Two identical side plates, 6.2 mm apart, form the moving handle of toggle-action crimping pliers. Measure from the tail pin: x toward the handle's end, y toward the other handle.

- 5 mm pins turn at (0, 0) and (9.5, 14.1). Up to 4.55 kN passes between them, shared by both plates.
- 3 mm rivet ends: (30.8, 9.6), (59, 7.5), (80, 7.5).
- 2 mm stud ends: (29.6, 4.5), (50.4, 5.4).
- A plastic grip slides on from the end. Its bore spans y = 1.9 to 13.6 at x = 32 and y = 3.6 to 12.6 at x = 130. A barb 4.4 × 2.4 mm and 1.2 mm high must latch at (124, 8), in either plate.
- The hand squeezes with 350 N at x = 79.
- Frame plates run in the same planes, and pass about 11 mm from the tail pin's centre when the tool is open. When it is shut, they come down to about y = 23 from x = 18 on.
- Quantity: 40,000 a year. Greasy, sometimes damp.

This is a flat part with accurate holes, so I stamp it from 2.5 mm C45 strip, ream it, harden it to about 45 HRC and hone the pin bores. Then it is blackened and oiled against the damp. Every hole is plain, so one plate serves either side.

Each plate takes half the toggle force: 2,275 / (5 × 2.5) = 182 MPa of bearing at a pin. The edge runs about 8 mm from the tail pin's centre, which leaves 5.5 mm of steel round the hole and still clears the frame.

Behind the pins the plate narrows to a tang that follows the grip's taper, 0.04 mm tight on each edge, so the grip slides freely until the last of its travel. Where the tang begins it is about 11.5 mm high. The hand's 350 N acts 40 mm further back and bends the pair with 14,000 / 110 = 127 MPa, which is low for hardened steel. A 5 × 3 mm eye gives the barb 0.3 mm of room all round.

CAD program (FreeCAD, mm):

```python
"""Handle plate.

The origin is the jaws' main pin; the tail pin, from which the brief measures, is at (32.5, -21.5). x and y run the same way.
In the grip, u runs back from its guard and v away from the other handle.
"""

import FreeCAD as App
import Part
from FreeCAD import Vector
from math import acos, atan2, cos, degrees, hypot, radians, sin, tan


def polar(start, length, angle):
    return start[0] + length * cos(radians(angle)), start[1] + length * sin(radians(angle))


def heading(start, end):
    return degrees(atan2(end[1] - start[1], end[0] - start[0]))


def included(a, b, opposite):
    return degrees(acos((a * a + b * b - opposite * opposite) / (2 * a * b)))


def in_grip(guard, side, points):
    return [(guard[0] + u, guard[1] + side * v, *rest) for u, v, *rest in points]


PLATE_T = 2.5
GRIP_TIGHT = 0.04  # a side: a push fit, which only steadies the grip
TOGGLE_D = 5
SHOULDER_RIVET = (4.4, 3, 4.5)
STUD = (2.6, 2, 3)
PIVOT = (0, 0)
TAIL = (32.5, -21.5)
CRANK_L = 17
CRANK_ANGLE = 56
KNEE = polar(TAIL, CRANK_L, CRANK_ANGLE)
ROOT_R = 17.25
TOOTH_R = 0.3
PAWL_REACH = 21.8
PAWL_ANGLE = -12
NOSE_L = 4.7
NOSE_W = 3
PAWL_LIFT = 17
PAWL_AT = polar(KNEE, PAWL_REACH, PAWL_ANGLE)
HANDLE_STUD = polar(PAWL_AT, 20, PAWL_ANGLE)
MOVING_GUARD = (44.5, -5.5)
BORE_ROWS = [  # u, v from, v to, half height, chamfer
    (-30, 1.8, 14.7, 7.9, 1.7), (20, 2.4, 14.1, 7.4, 1.6), (88, 3.1, 13.4, 6.8, 1.1), (118, 3.4, 12.4, 6.5, 0.9), (130, 3.8, 8.5, 4, 0.9)]
RIB_V = 8
CATCH_U = 112
CATCH_L = 4.4
CATCH_W = 2.4
CATCH_PLAY = 0.3
CATCH_EYE = (CATCH_L + 2 * CATCH_PLAY, CATCH_W + 2 * CATCH_PLAY, 0.5)  # length, width, corner
TANG = ([(u, v0 - GRIP_TIGHT, r) for (u, v0, *_), r in zip(BORE_ROWS[1:4], (2, 0, 2))]
        + [(u, v1 + GRIP_TIGHT, r) for (u, _, v1, *_), r in zip(BORE_ROWS[3:0:-1], (2, 10, 10))])
TANG_RIVETS = [(47, 8.5), (68, 8.5)]  # behind them the tang springs over the grip's barb
HANDLE = [(18.8, -29.5, 8), (35.6, 0.8, 8), (53.5, 0.8, 2), *in_grip(MOVING_GUARD, -1, [(27, 2.5, 2), *TANG[1:]]), (53, -24.5, 15), (45, -29.5, 8)]
HANDLE_RIVETS = [PAWL_AT, *in_grip(MOVING_GUARD, -1, TANG_RIVETS)]
HANDLE_CATCH = in_grip(MOVING_GUARD, -1, [(CATCH_U, RIB_V)])[0]
CORNER = (NOSE_L - TOOTH_R, NOSE_W / 2 - TOOTH_R)  # the centre of the rounded corner of the pawl's nose
NOSE_R, SEAT_R = hypot(*CORNER), ROOT_R + 1.5 * TOOTH_R
PAWL_TILT = included(PAWL_REACH, NOSE_R, SEAT_R) + heading(PIVOT, CORNER)  # with the nose between two ratchet teeth
LIFTED = PAWL_ANGLE + PAWL_TILT + PAWL_LIFT
PAWL_STOP = polar(polar(PAWL_AT, -CORNER[0], LIFTED), (NOSE_W + STUD[0]) / 2, LIFTED - 90)  # a stud stops the lifted pawl
HANDLE_HOLES = [(TAIL, TOGGLE_D), (KNEE, TOGGLE_D), (HANDLE_STUD, STUD[1]), (PAWL_STOP, STUD[1]),
                *[(at, SHOULDER_RIVET[1]) for at in HANDLE_RIVETS]]


def outline(corners, z):
    points = [Vector(x, y, z) for x, y, _ in corners]
    bends = []
    for i, (point, (_, _, radius)) in enumerate(zip(points, corners)):
        if not radius:
            bends.append((point, None, point))
            continue
        back = (points[i - 1] - point).normalize()
        ahead = (points[(i + 1) % len(points)] - point).normalize()
        half = back.getAngle(ahead) / 2
        reach = radius / tan(half)
        middle = point + (back + ahead).normalize() * (radius / sin(half) - radius)
        bends.append((point + back * reach, middle, point + ahead * reach))

    edges = []
    for i, (start, middle, end) in enumerate(bends):
        edges.append(Part.LineSegment(bends[i - 1][2], start).toShape())
        if middle:
            edges.append(Part.Arc(start, middle, end).toShape())
    return Part.Face(Part.Wire(edges))


part = outline(HANDLE, -PLATE_T / 2).extrude(Vector(0, 0, PLATE_T))
for at, d in HANDLE_HOLES:
    part = part.cut(Part.makeCylinder(d / 2, 2 * PLATE_T, Vector(*at, -PLATE_T)))

eye_l, eye_w, eye_r = CATCH_EYE
eye = Part.makeBox(eye_l, eye_w, 2 * PLATE_T,
                   Vector(HANDLE_CATCH[0] - eye_l / 2, HANDLE_CATCH[1] - eye_w / 2, -PLATE_T))
eye = eye.makeFillet(eye_r, [edge for edge in eye.Edges if edge.BoundBox.ZLength > PLATE_T])

result = part.cut(eye)
Part.show(result)
```
